- Holds a robot arm's cable bundle behind the connector plate in its base, so that twist and pull don't reach the connectors.
- Datum: the midpoint between two M5 threads in the plate's inner face, 28 mm apart along v and 8 mm deep. u runs across them, w away from the plate.
- A bought hose clip of 54 mm bore is fixed by one M6 screw at u -16, v -10, w 108. It lies against a flat face that looks towards -u. The bundle runs parallel to w.
- Near the plate, a connector begins at u -23.5, a circuit board at u +9.5 and a large nut at v +25, or at v +22 if one of its corners points to the stay.
- Load: a 50 N sideways pull by hand at the clip.
- Dry, closed room.
- 600 a year.

The clip needs a flat face 108 mm off the plate, and the foot has to fit between a connector and a circuit board. One angle of 3 mm mild steel does both. It is laser-cut, bent once and zinc-plated.

The foot is 24 mm long and ends 8 mm past the screw line, 1.5 mm short of the board. The upright is 120 mm high and stands 16 mm to the other side of the screws, so its outer face is the clip's seat. The width is 42 mm, 21 mm to each side of the datum, and the nut sets it. The nut is 38 mm across flats and 43.9 mm across corners, and may be tight with a corner pointing here. A stay 48 mm wide would clear a flat by 1 mm, but such a corner would reach 2 mm into the foot, which then couldn't lie on the plate. The width of 42 mm leaves 1 mm at the corner.

The weakest section runs through the two 5.5 mm foot holes, where 31 mm of width is left. The pull gives 50 × 108 / (31 × 3² / 6) = 116 MPa, well below the steel's 235 MPa. The inside bend radius is 3 mm, equal to the sheet.

CAD program (CadQuery, mm):

```python
"""Harness stay. Its origin is the heel of the angle, on the plate: x = u + 16, y = v, z = w."""

import cadquery as cq

SHEET = 3  # thickness
STAY_WIDE = 42  # clears the large nut on the plate, even if a corner of it points here
STAY_FOOT = 24
STAY_LONG = 120
STAY_BOLTS = [(16, -14), (16, 14)]
STAY_EYE = (-10, 108)
BEND = 3

M5_HOLE, M6_HOLE = 5.5, 6.6


def angle_section(foot, high, plane):
    """A sheet that is bent once, with its heel at the origin."""
    return (
        cq.Workplane(plane)
        .moveTo(BEND + SHEET, 0)
        .lineTo(foot, 0)
        .lineTo(foot, SHEET)
        .lineTo(SHEET + BEND, SHEET)
        .tangentArcPoint((SHEET, SHEET + BEND), relative=False)
        .lineTo(SHEET, high)
        .lineTo(0, high)
        .lineTo(0, BEND + SHEET)
        .tangentArcPoint((BEND + SHEET, 0), relative=False)
        .close()
    )


result = (
    angle_section(STAY_FOOT, STAY_LONG, "XZ")
    .extrude(STAY_WIDE / 2, both=True)
    .copyWorkplane(cq.Workplane("YZ"))
    .pushPoints([STAY_EYE])
    .circle(M6_HOLE / 2)
    .cutBlind(SHEET)
    .copyWorkplane(cq.Workplane("XY"))
    .pushPoints(STAY_BOLTS)
    .circle(M5_HOLE / 2)
    .cutBlind(SHEET)
)
```
